A robot's turning axis ends at a swinging steel lever that meets a cast lug. Something between them must carry ordinary stops and give way in a crash.

- When the stop acts, the lever's upright flank and the lug's face are 45 mm apart at the part's lower edge. The face is as cast and leans back by 1.2°, which makes it 45.6 mm at the upper edge. Its flat reaches from 34 to 98 mm from the lever's pivot.
- The flank is 30 mm high. It has two M5 threads, 7.5 mm deep and 34 mm apart, on its centre line, 54 and 88 mm from the pivot, one for each part.
- At the drive's peak torque each part carries about 15 kN and must keep its length.
- In a crash each should fold at about 100 kN and absorb about 2 kJ, so that the lug survives. It is then replaced.
- Two parts work together on each flank: four to a robot, 1,600 a year.

A short tube squeezed end-on holds its length up to yield, then folds at a fairly steady force. Soft S235 suits it, since a hard steel could crack before it folds. It is turned from bar, so the floor that takes the screw is in one piece with the wall.

The length is the 45 mm gap. The 30 mm diameter fills the flank's height and leaves 4 mm to its neighbour. With a 3.5 mm wall the section is 291 mm². At 15 kN that is 51 MPa, far below the 225 MPa yield of bar this thick. At the steel's 360 MPa tensile strength it comes to 105 kN, close to the folding force asked for. Tests must confirm this.

The lug's lean brings the lower edge into contact first. At 15 kN this edge is dented by about 0.2 mm, and the wall behind it sees about 145 MPa, still below yield.

With the threads at 54 and 88 mm, the outer part would overhang the lug's flat by 5 mm, where the lug's edge is rounded, and nearly a quarter of its rim would have nothing to bear on. In a crash it could fold askew. The lever's designer is therefore asked to move both threads in each flank 5 mm toward the pivot, to 49 and 83 mm from it, before any are fitted. The two parts then reach from 34 to 98 mm, and their chamfered ends bear on the flat all round. That adds 8% to the load. At 16 kN the section sees 55 MPa and the wall behind the dented edge about 150 MPa, still below yield.

Two kilojoules at 100 kN takes 20 mm of the 41 mm hollow length. The 4 mm floor has a 5.5 mm hole, and the M5 head sits inside, clear of the fold.

The model, in build123d:

```python
"""Crush sleeve."""

import math
from collections import namedtuple
from build123d import *

LEAD = 0.6                      # lead-in chamfers
RING_LEAD, RING_SLOPE = 3, math.tan(math.radians(30))
DOWEL_FLOAT = 0.5               # each way, in the slot of a dowel that only clocks its piece
CLEAR = {3: 3.4, 4: 4.5, 5: 5.5, 6: 6.6, 8: 9, 10: 11, 12: 13.5, 16: 17.5, 20: 22}
UP = (0, 0, 1)


def polar(r, angle, about=(0, 0)):
    return about[0] + r * math.cos(math.radians(angle)), about[1] + r * math.sin(math.radians(angle))


Seat = namedtuple("Seat", "at way d depth cored fit sealed", defaults=(0, False, False))   # milled round; cored: the opening that is there before; sealed: an O-ring slides in
Flat = namedtuple("Flat", "at way along length width depth")                # faced strip
Slit = namedtuple("Slit", "at way inward length width depth")               # sawn inward from `at`, square to `way`
Slot = namedtuple("Slot", "at way along d depth")                           # milled for a dowel; `along` points to the round fit that it pairs with
Drilled = namedtuple("Drilled", "at way d depth tap thread ream pitch", defaults=(0, 0, False, None))
Turned = namedtuple("Turned", "start outside inside land", defaults=((), None))     # (diameter, length) steps along Z; land: the step that a lip seal slides on to from +Z


def spun(points):
    """The solid that an outline of (r, z) points gives about Z."""
    return Solid.revolve(Face(Wire.make_polygon([(r, 0, z) for r, z in points])), 360, Axis.Z)


def cutter(f):
    if isinstance(f, Flat):
        return Plane(f.at, f.along, f.way).location * Pos(-f.length / 2, -f.width / 2, -1) * Solid.make_box(f.length, f.width, f.depth + 1)
    if isinstance(f, Slit):
        return Plane(f.at, f.inward, f.way).location * Pos(-1, -f.length / 2 - 1, -f.width / 2) * Solid.make_box(f.depth + 1, f.length + 2, f.width)
    r = f.d / 2
    if isinstance(f, Slot):
        return prism([(x, 0, r) for x in (-DOWEL_FLOAT, DOWEL_FLOAT)], -0.5, f.depth, on=Plane(f.at, f.along, f.way))
    if isinstance(f, Seat):
        wide, deep = (RING_LEAD * RING_SLOPE, RING_LEAD) if f.sealed else (LEAD, LEAD)
        points = [*([(r + wide, -0.5), (r + wide, 0), (r, deep)] if f.fit else [(r, -0.5)]), (r, f.depth), (0, f.depth)]
    else:
        mouth = [(f.tap / 2, -0.5), (f.tap / 2, f.thread), (r, f.thread)] if f.tap else [(r, -0.5)]
        points = [*mouth, (r, f.depth - 0.15 * f.ream), (0, f.depth - 0.15 * f.ream + 0.3 * f.d)]
    return Plane(f.at, z_dir=f.way).location * spun([(0, -0.5), *points])


def machine(features):
    """Cuts faces and seats one by one, then all holes, from the part being built."""
    large = [f for f in features if isinstance(f, (Flat, Slit)) or f.d > 26]
    for f in large:
        add(cutter(f), mode=Mode.SUBTRACT)
    for kind in (Seat, Slot, Drilled):
        if small := [cutter(f) for f in features if isinstance(f, kind) and f not in large]:
            add(small, mode=Mode.SUBTRACT)


def outline(discs, inset=0.0, z=0.0):
    """The anticlockwise belt round circles (x, y, r); a negative r is a hollow curve."""
    discs = [(x, y, r - inset) for x, y, r in discs]
    if len(discs) == 1:
        return Wire.make_circle(discs[0][2], Plane((*discs[0][:2], z)))
    pairs = list(zip(discs, discs[1:] + discs[:1]))
    normals = [math.degrees(math.atan2(b[1] - a[1], b[0] - a[0]) - math.acos((a[2] - b[2]) / math.dist(a[:2], b[:2]))) for a, b in pairs]
    on = lambda disc, angle: (*polar(disc[2], angle, disc), z)
    edges = []
    for k, (a, b) in enumerate(pairs):
        sweep = (normals[k] - normals[k - 1]) % 360 - 360 * (a[2] < 0)
        edges += [Edge.make_three_point_arc(on(a, normals[k - 1]), on(a, normals[k - 1] + sweep / 2), on(a, normals[k])),
                  Edge.make_line(on(a, normals[k]), on(b, normals[k]))]
    return Wire(edges)


def lofted(discs, levels, low=0, high=0, on=Plane.XY):
    """A loft through an outline at levels (z, inset), with its lower and upper edges rounded."""
    solid = Solid.make_loft([outline(discs, inset, z) for z, inset in levels], ruled=True)
    for radius, end in ((low, 0), (high, -1)):
        if radius:
            solid = solid.fillet(radius, solid.faces().sort_by(Axis.Z)[end].edges())
    return on.location * solid


def prism(discs, z0, z1, low=0, high=0, on=Plane.XY):
    return lofted(discs, [(z0, 0), (z1, 0)], low, high, on)


def contour(start, steps, inside=False, land=None):
    """(r, z) points of a stepped shaft or bore, with a chamfer on every standing edge."""
    way, points, z = (-1 if inside else 1), [], start
    for k, (d, length) in enumerate(steps):
        stands = lambda j: d > 0 and (not 0 <= j < len(steps) or way * (d - steps[j][0]) > 2 * LEAD)
        points += [(d / 2 - way * LEAD, z), (d / 2, z + LEAD)] if stands(k - 1) else [(d / 2, z)]
        z += length
        taper = round(math.sqrt(d) / 4, 1)      # lead-in of DIN 3760
        wide, long = (taper, 2 * taper) if k == land else (LEAD, LEAD)
        points += [(d / 2, z - long), (d / 2 - way * wide, z)] if stands(k + 1) else [(d / 2, z)]
    return points


SLEEVE_D = 30
SLEEVE_WALL = 3.5
SLEEVE_L = 45
SLEEVE_FLOOR = 4
CRUSH_SLEEVE = Turned(0, [(SLEEVE_D, SLEEVE_L)], [(0, SLEEVE_FLOOR), (SLEEVE_D - 2 * SLEEVE_WALL, SLEEVE_L - SLEEVE_FLOOR)])
CRUSH_SLEEVE_HOLES = [Drilled((0, 0, 0), UP, CLEAR[5], SLEEVE_FLOOR + 1)]
t = CRUSH_SLEEVE
holes = CRUSH_SLEEVE_HOLES

inside = t.inside or [(0, sum(length for _, length in t.outside))]
with BuildPart() as part:
    with BuildSketch(Plane.XZ):
        Polygon(*contour(t.start, t.outside, land=t.land), *contour(t.start, inside, True)[::-1], align=None)
    revolve(axis=Axis.Z)
    machine(holes)

result = part.part
```
